- The face of a robot to which users bolt their grippers.
- Outer side: ISO 9409-1-31.5-4-M5, with a 40 mm spigot, 20 mm recess, four M5 on a 31.5 mm circle and a 5 mm dowel hole on the same circle.
- Inner side, the datum: a reducer's output, 44 mm across, standing 3 mm proud of its fixed case. It has four M4 threads, 7.5 deep, on a 12 mm circle, and a slot for a 4 mm dowel at 16 mm radius. Round it, the heads of the case's eight M3 screws stand 3 mm high on a 56 mm circle and leave 50.5 mm free between them.
- Zero gauge: two parallel 4 mm pins, one in the wrist and one in the flange's rim. The flange's pin lies 4 mm beyond the output's face, square to the dowel slot's radius and 6 mm from the axis toward the slot.
- Load: 6 kg centred 50 mm beyond the face; 18 N m peak torque about the axis.
- Grippers are changed often, among chips and coolant.
- Quantity: 300 a year.

Grippers come and go, so the M5 threads and the spigot need steel. I turn the flange from C45 and blacken it.

The output's screws lie on only a 12 mm circle, so their heads go inside the standard's 20 mm recess. I make that 8.5 mm deep, which buries the heads and leaves a 5.5 mm floor under them. M4 x 12 screws of class 12.9 then reach 6.5 mm into the output. At 6.5 kN each, friction holds 4 x 6500 x 0.15 x 0.006 = 23 N m against 18. That is a thin margin, so the tightening torque matters: 4.6 N m, at a friction of 0.12 in the threads and under the heads. Class 8.8 screws take only about 4 kN, which holds 14 N m, so they won't do. The 4 mm dowel sets the angle.

The body is 48 mm across and 14 mm high over the spigot. A 2.5 mm skirt fits over the 44 mm output to centre the flange and stays 0.5 mm off the fixed case. A 4 mm reamed hole in the rim takes a gauge pin for setting the axis's zero.

The part in OpenSCAD (millimetres):

```openscad
// Tool flange.

$fn = 192;
eps = 0.01;

LEAD_IN = 0.5;
PLAY = 0.02;      // added to the radius of the skirt's bore, so that it slips over the output
PITCH = 0.8;      // M5
CLEARANCE = 4.5;  // M4
DOWEL_L = 10;     // ISO 8734: half of its length is pressed into a reamed hole, the other half slips into the next piece

ZERO_d = 4;
ZERO_deep = 4;
TOOL_ASIDE = 6;

SMALL_out = 44;
SMALL_out_circle = 12;
SMALL_out_count = 4;
SMALL_out_dowel = [4, 16, 90];  // diameter, radius, angle

TOOL_outer = 48;
TOOL_thick = 8;
TOOL_spigot = 40;
TOOL_length = 14;
TOOL_recess = 20;
TOOL_recess_l = 8.5;
TOOL_circle = 31.5;
TOOL_screw = 5;
TOOL_thread = 8;
TOOL_dowel = 5;
TOOL_skirt = 2.5;

C = LEAD_IN;
TOOL_PROFILE = [
    [0, 0],
    [SMALL_out / 2 + PLAY, 0],
    [SMALL_out / 2 + PLAY, 0.3 - TOOL_skirt],
    [SMALL_out / 2 + 0.3, -TOOL_skirt],
    [TOOL_outer / 2, -TOOL_skirt],
    [TOOL_outer / 2, TOOL_thick - 1],
    [TOOL_outer / 2 - 1, TOOL_thick],
    [TOOL_spigot / 2, TOOL_thick],
    [TOOL_spigot / 2, TOOL_length - C],
    [TOOL_spigot / 2 - C, TOOL_length],
    [TOOL_recess / 2 + C, TOOL_length],
    [TOOL_recess / 2, TOOL_length - C],
    [TOOL_recess / 2, TOOL_length - TOOL_recess_l],
    [0, TOOL_length - TOOL_recess_l]
];

module ring(circle, count, start = 0) {
    for (k = [0 : count - 1])
        rotate([0, 0, start + 360 * k / count])
            translate([circle / 2, 0, 0])
                children();
}

// A hole down from z = 0.
module drilled(d, depth, above = eps) {
    translate([0, 0, -depth])
        cylinder(d = d, h = depth + above);
}

// Threads at their major diameter; a blind one has three pitches of core hole below.
module tapped(m, depth) {
    drilled(m, depth);
    drilled(m - PITCH, depth + 3 * PITCH);
}

// The blind hole for half of a dowel.
module doweled(d) {
    drilled(d, DOWEL_L / 2 + 1);
}

// A place on a round face; it may stand aside, parallel to itself.
module radial(radius, angle, z, aside = 0) {
    rotate([0, 0, angle])
        translate([sqrt(pow(radius, 2) - pow(aside, 2)), aside, z])
            rotate([0, 90, 0])
                children();
}

// A hole in a curved or as-cast face.
module blind(d, depth) {
    drilled(d, depth, above = 2);
}

difference() {
    rotate_extrude()
        polygon(TOOL_PROFILE);

    translate([0, 0, TOOL_length - TOOL_recess_l])
        ring(SMALL_out_circle, SMALL_out_count)
            drilled(CLEARANCE, TOOL_length);

    translate([0, 0, TOOL_length]) {
        ring(TOOL_circle, 4, 45)
            tapped(TOOL_screw, TOOL_thread);
        ring(TOOL_circle, 1)
            drilled(TOOL_dowel, TOOL_length + eps);
    }

    rotate([0, 0, SMALL_out_dowel[2]])
        translate([SMALL_out_dowel[1], 0, 0])
            rotate([180, 0, 0])
                doweled(SMALL_out_dowel[0]);

    radial(TOOL_outer / 2, 180, TOOL_thick / 2, -TOOL_ASIDE)
        blind(ZERO_d, ZERO_deep);
}
```
